The tool drive of a spraying robot hangs in its wrist, and this part holds it there. Datum: the drive's vertical axis and the top face of its adapter.

- The adapter, 96 mm across, comes against the part from below, with eight M5 screws on radius 41 from 22.5°. They reach 10 mm beyond it.
- A motor 60 mm square and 95 mm high stands on the adapter, inside the part. Cables and hoses reach it from above, through a 44 mm opening on the axis.
- The wrist housing is a slot, from 44 mm ahead of the axis to 45 mm behind, with its roof at 144 mm. Its front wall has four M6 screws on radius 24 at 45°, and a 10 mm dowel, centred 86 mm up.
- Peak torque is 56 N m about the axis; about 15 kg hangs below.
- 120 a year.

The part is a box round the motor, open below. It is milled from a 6061 block in three holdings; at 120 a year that needs no pattern.

The pocket is 64 mm square and 98 mm deep, which leaves the motor 2 mm at each side and 3 mm above. Outside, the body is 88 mm from front to back and 94 mm wide. It lies against the slot's front wall with 1 mm free behind. The front wall is 12 mm thick, so the M6 threads are two diameters long.

The eight M5 threads are 14 mm deep. Starting at 22.5°, they fall in the pocket's walls and miss its corners. The top is rounded to 47 mm about the screws' centre and ends 11 mm under the roof. A 44 mm hole there lets cables and hoses in. Front and back have a window 22 mm wide and 28 mm high at the foot.

CAD program (build123d, mm):

```python
"""Wrist body."""

from math import cos, dist, radians, sin, tan
from typing import NamedTuple
from build123d import *

def polar(r, angle, about=(0, 0)):
    return (about[0] + r * cos(radians(angle)), about[1] + r * sin(radians(angle)))


def ring(r, count, start=0, about=(0, 0)):
    return [polar(r, start + k * 360 / count, about) for k in range(count)]


TRUNNION = -66
BODY_HALF, BODY_BASE, BODY_POCKET, BODY_WINDOW = (44, 47), -152, (64, 98), (22, 28)
TRUNNION_BOLTS = ring(24, 4, 45)
MOTOR_WAY = 44
WAVE_BOLTS = ring(41, 8, 22.5)
PITCH = {3: 0.5, 4: 0.7, 5: 0.8, 6: 1, 8: 1.25, 10: 1.5, 12: 1.75, 16: 2}
UP = (0, 0, 1)
DOWN = (0, 0, -1)
MINUS_X = (-1, 0, 0)


class Holes(NamedTuple):
    """Like holes: their mouths, the way that these face, diameter and depth."""

    at: list
    out: tuple
    d: float
    depth: float
    kind: str = "drill"  # drill, tap, ream, spot (a spot face), or seat: flat-bottomed, with a lead-in
    blind: bool = False
    sink: float = 0  # depth of a counterbore
    head: float = 0  # its diameter
    fine: float = 0  # a thread's pitch, if it is not coarse
    jig: bool = False  # a jig's drill has a point of 118 degrees, not 140, and its reamer goes right down

    @property
    def pitch(self):
        return self.fine or PITCH[self.d]

    def places(self, lift=0):
        return [Plane(Vector(p) + Vector(self.out) * (lift - self.sink), z_dir=self.out).location for p in self.at]


def on(points, z):
    return [(x, y, z) for x, y in points]


def tapped(at, out, m, depth, blind=True):
    return Holes(at, out, m, depth, "tap", blind)


def reamed(at, out, d, depth, blind=False, jig=False):
    return Holes(at, out, d, depth, "ream", blind, jig=jig)


def tap_drill(m, pitch=0):
    return round(m - (pitch or PITCH[m]) + 0.01, 1)


def rounded(points, closed=True):
    """A wire through (x, y), or (x, y, radius) where the corner is rounded."""
    spots, ends, edges = [Vector(p[0], p[1]) for p in points], [], []
    for k, p in enumerate(points):
        if len(p) < 3:
            ends.append((spots[k], None, spots[k]))
            continue
        a, b = (spots[k - 1] - spots[k]).normalized(), (spots[(k + 1) % len(spots)] - spots[k]).normalized()
        half = radians(a.get_angle(b)) / 2
        ends.append((spots[k] + a * (p[2] / tan(half)), spots[k] + (a + b).normalized() * (p[2] / sin(half) - p[2]), spots[k] + b * (p[2] / tan(half))))
    for k, (a, middle, b) in enumerate(ends):
        if middle is not None:
            edges.append(Edge.make_three_point_arc(a, middle, b))
        if (closed or k < len(ends) - 1) and (ends[(k + 1) % len(ends)][0] - b).length > 1e-6:
            edges.append(Edge.make_line(b, ends[(k + 1) % len(ends)][0]))
    return Wire(edges)


def shape(points):
    face = Face(rounded(points))
    return face if face.normal_at().Z > 0 else -face


def oblong(x0, x1, y0, y1, r=0):
    return shape([(x, y, r)[: 3 if r else 2] for x, y in ((x0, y0), (x1, y0), (x1, y1), (x0, y1))])


def prism(face, z0, z1, plane=Plane.XY, mode=Mode.ADD, taper=0):
    """Extrudes a face from z0 to z1 along the plane's normal."""
    return extrude(face.moved(plane.offset(z0).location), abs(z1 - z0), plane.z_dir * (1 if z1 > z0 else -1), taper=taper, mode=mode)


def chamfered(profile):
    """The corners of a turned profile (radius, z), where a third number breaks the corner by so much."""
    points = []
    for k, p in enumerate(profile):
        ends = (profile[k - 1], profile[(k + 1) % len(profile)]) if len(p) > 2 else ()
        points += [tuple(u + (v - u) * p[2] / dist(p[:2], q[:2]) for u, v in zip(p[:2], q)) for q in ends] or [p]
    return points


def spun(profile):
    return Solid.revolve(Face(Wire.make_polygon([(r, 0, z) for r, z in chamfered(profile)])), 360, Axis.Z)


def drill(*sets):
    """Cuts sets of holes; a blind one runs on past its thread or reamed length, and ends in the drill's point."""
    for h in sets:
        r, mouth = h.d / 2, [(h.head / 2, 0), (h.head / 2, -h.sink), (h.d / 2, -h.sink)] if h.sink else [(h.d / 2, 0)]
        if h.kind == "seat":
            mouth = [(r + 0.8, 0), (r, -0.8)]
        floor = [(0, -h.depth)]
        if h.blind:
            core, end = (tap_drill(h.d, h.pitch) / 2, h.depth + 3 * h.pitch) if h.kind == "tap" else (r - 0.1 * (not h.jig), h.depth + 1.5)
            floor = [(core, -h.depth), (core, -end), (0, -end - core * tan(radians(31 if h.jig else 20)))]
        cutter = spun([(0, 1), (mouth[0][0], 1), *mouth, (r, -h.depth), *floor])
        add([cutter.moved(place) for place in h.places(h.sink)], mode=Mode.SUBTRACT)


def across(points, x, z=0):
    """Points (y, z) on a face that is square to X."""
    return [(x, u, v + z) for u, v in points]


BODY_PIVOT = TRUNNION - BODY_BASE
BODY_HOLES = {
    "reducer screws": tapped(on(WAVE_BOLTS, 0), DOWN, 5, 14),
    "motor cables": Holes([(0, 0, BODY_PIVOT + BODY_HALF[1])], UP, MOTOR_WAY, 40),
    "screws": tapped(across(TRUNNION_BOLTS, -BODY_HALF[0], BODY_PIVOT), MINUS_X, 6, BODY_HALF[0] - BODY_POCKET[0] / 2),
    "dowel": reamed([(-BODY_HALF[0], 0, BODY_PIVOT)], MINUS_X, 10, BODY_HALF[0] - BODY_POCKET[0] / 2),
}


def body_outline():
    y = BODY_HALF[1]
    return shape([(-y, 0), (y, 0), (y, BODY_PIVOT + y, y), (-y, BODY_PIVOT + y, y)])


def body_pocket():
    return oblong(*[-BODY_POCKET[0] / 2, BODY_POCKET[0] / 2] * 2, 10.5)


def body_window():
    return oblong(-BODY_WINDOW[0] / 2, BODY_WINDOW[0] / 2, -10, BODY_WINDOW[1], 4.5)


def lift(z):
    return Pos(0, 0, z)


with BuildPart() as body:
    prism(body_outline(), -BODY_HALF[0], BODY_HALF[0], Plane.YZ)
    prism(body_pocket(), 0, BODY_POCKET[1], mode=Mode.SUBTRACT)
    prism(body_window(), -BODY_HALF[0], BODY_HALF[0], Plane.YZ, Mode.SUBTRACT)
    drill(*BODY_HOLES.values())

result = body.part
```
